The rolling wheel of a riding spur touches the horse's side as a cue. It runs in sand and sweat between two steel cheeks.

From the wheel's axis:

- the fixed stainless pin is 4.5 mm in diameter;
- the slot is 3.2 mm wide, with its floor 13.7 mm ahead;
- the cheeks end in a 4.3 mm radius behind.

The wheel must:

- turn freely both ways, with 0.4 to 0.8 mm of side play;
- have blunt points at least 3 mm wide, no more than 9 mm apart between centres, and no sharp edges;
- take 100 N sideways on the tip of one point without bending;
- be the part that wears, rather than the pin.

Yearly need: 2,000.

The slot's floor limits the radius to less than 13.7 mm. A 25.4 mm wheel leaves 1 mm there. At 2.66 mm thick it has 0.54 mm of side play, and its 4.8 mm bore runs 0.3 mm loose on the pin.

The points are bars 3.9 mm wide laid straight across the centre, so their number is even. Ten gives 7.8 mm between tips; eight would give 9.7 mm, which is too much.

C45 sheet is cut to shape and the bore reamed. It stays unhardened to spare the pin; whether the wheel wears first is to be tested. Tips have 0.8 mm corner radii and roots 0.5 mm, and tumbling rounds the face edges by 0.5 mm.

A sideways 100 N acts 5.3 mm from the root. The rounded section there sees about 530 / 4.4 = 120 MPa, well within unhardened C45.

CAD program (FreeCAD, mm):

```python
"""Rowel."""

import math

import FreeCAD as App
import Part
from FreeCAD import Vector

rowel_d, rowel_t, points, point_w = 25.4, 2.66, 10, 3.9
point_r, gullet_r, tumbled_r = 0.8, 0.5, 0.5
rowel_bore = 4.8


def polar(r, angle):
    return Vector(r * math.cos(angle), r * math.sin(angle), -rowel_t / 2)


def from_axis(edge):
    return math.hypot(edge.CenterOfMass.x, edge.CenterOfMass.y)


def is_upright(edge):
    return abs(edge.CenterOfMass.z) < rowel_t / 4


def rowel_shape():
    half_pitch = math.pi / points
    half_tip = math.asin(point_w / rowel_d)
    gullet = point_w / 2 / math.sin(half_pitch)  # axis to the sharp gullet corner

    outline = []
    for i in range(points):
        a = 2 * half_pitch * i
        tip_start = polar(rowel_d / 2, a - half_tip)
        tip_end = polar(rowel_d / 2, a + half_tip)
        outline += [
            Part.LineSegment(polar(gullet, a - half_pitch), tip_start).toShape(),
            Part.Arc(tip_start, polar(rowel_d / 2, a), tip_end).toShape(),
            Part.LineSegment(tip_end, polar(gullet, a + half_pitch)).toShape(),
        ]
    star = Part.Face(Part.Wire(outline)).extrude(Vector(0, 0, rowel_t))

    tip_zone = rowel_d / 2 - point_r
    star = star.makeFillet(
        gullet_r, [e for e in star.Edges if is_upright(e) and from_axis(e) < tip_zone]
    )
    return star.makeFillet(
        point_r, [e for e in star.Edges if is_upright(e) and from_axis(e) > tip_zone]
    )


rowel = rowel_shape()
rowel = rowel.makeFillet(tumbled_r, [e for e in rowel.Edges if not is_upright(e)])
rowel = rowel.cut(Part.makeCylinder(rowel_bore / 2, 2 * rowel_t, Vector(0, 0, -rowel_t)))

result = rowel
Part.show(result)
```
